- What it does: takes the drive from a 1 kW servo motor to a gear in a robot's elbow, one to one.
- Motor: shaft 14 mm in diameter, 30 mm long from the flange face (datum), with a key 5 mm wide that stands 2 mm proud from 7 to 28 mm. The motor's pilot stands 5 mm high.
- Mate: module 1.5, 48 teeth, axis 72 mm away, face from 22 to 32 mm.
- The pinion is fitted to the motor first and goes in with it, through a bore of 80 mm that ends 34 mm from the datum.
- Torque 3.5 N m steady and 10.5 N m peak, reversing, at up to 3,500 rpm, in grease.
- 12 are needed a year.

One to one at 72 mm gives 48 teeth of module 1.5. The tip circle is 75 mm, so the pinion passes the 80 mm bore together with its motor.

The teeth run from 21 to 32 mm, 1 mm wider than the mate on the motor's side. Behind them a hub of 32 mm diameter reaches back to 6 mm, clear of the motor's pilot. It gives the key its whole length: 10.5 / 0.007 = 1,500 N on 2 by 21 mm is 36 MPa. An M6 set screw, a quarter turn from the key, has 9 mm of hub for its thread and keeps the pinion from creeping along the shaft.

It is turned, keyed and tapped in 16MnCr5, then hobbed and case hardened. The tapped hole is stopped off with paste first, as a carburised M6 thread is brittle and chips. Only the bore is ground afterwards. The teeth are thinned by 0.075 mm, as the unground flanks may move in hardening.

The part in CadQuery (millimetres):

```python
"""Twist pinion."""

import math
import cadquery as cq

KEYS = {14: (5, 2, 2.3), 24: (8, 3, 3.3), 35: (10, 3, 3.3)}  # DIN 6885: width, key above the shaft, keyway in the hub
LEAD_IN = 0.5
QUENCH_BACKLASH = 0.05  # modules a gear, 0.1 a mesh: room for what the quench moves, as the flanks aren't ground after it
SET_SCREW_LEVEL = 16

module, count, angle = 1.5, 48, math.radians(20)
backlash = QUENCH_BACKLASH * module
pitch, tip = module * count / 2, module * (count + 2) / 2
root = pitch - 1.25 * module
bore, hub = 7, 16  # radii
start, shoulder, end = 6, 21, 32


def polar(radius, angle):
    return radius * math.cos(math.radians(angle)), radius * math.sin(math.radians(angle))


def flank(steps=(0, 0.1, 0.25, 0.62, 1)):
    """(radius, half the gap's angle) up a hobbed flank: the rack corner's trochoid, then the involute."""
    gap, base = math.pi * module / 4 + backlash / 2, pitch * math.cos(angle)
    points = []
    for step in steps:
        r = root + step * (tip - root)
        run, roll = math.sqrt(r * r - root * root), math.acos(min(base / r, 1))
        trochoid = abs(math.atan(run / root) - run / pitch) + (gap - 1.25 * module * math.tan(angle)) / pitch
        involute = gap / pitch + math.tan(roll) - roll - math.tan(angle) + angle
        points.append((r, math.degrees(involute if run > 1.25 * module / math.tan(angle) and r > base else trochoid)))
    return points


def toothed():
    """The outline of a spur gear, with a gap on its x axis."""
    step, side = 360 / count, flank()
    sketch = cq.Workplane("XY", origin=(0, 0, shoulder)).moveTo(*polar(*side[0]))
    for k in range(count):
        rising = [polar(r, k * step + a) for r, a in side]
        falling = [polar(r, (k + 1) * step - a) for r, a in side[::-1]]
        if k:
            sketch = sketch.lineTo(*rising[0])
        sketch = (
            sketch.threePointArc(rising[1], rising[2])
            .threePointArc(rising[3], rising[4])
            .lineTo(*falling[0])
            .threePointArc(falling[1], falling[2])
            .threePointArc(falling[3], falling[4])
        )
    return sketch.close()


# A turned blank with its hobbed rim
rim = toothed().moveTo(0, 0).circle(root - 0.5).extrude(end - shoulder)
blank = (
    cq.Workplane("XZ")
    .polyline([
        (bore, start + LEAD_IN),
        (bore + LEAD_IN, start),
        (hub - LEAD_IN, start),
        (hub, start + LEAD_IN),
        (hub, shoulder),
        (root - 0.25, shoulder),
        (root - 0.25, end),
        (bore + LEAD_IN, end),
        (bore, end - LEAD_IN),
    ])
    .close()
    .revolve(360, (0, 0, 0), (0, 1, 0))
)

width, _, depth = KEYS[2 * bore]
keyway = (
    cq.Workplane("XY")
    .box(bore + depth, width, end - start, centered=(False, True, False))
    .translate((0, 0, start))
)
set_screw = cq.Workplane("XZ", origin=(0, hub, SET_SCREW_LEVEL)).circle(6 / 2).extrude(hub)

result = rim.union(blank).cut(keyway).cut(set_screw)
```
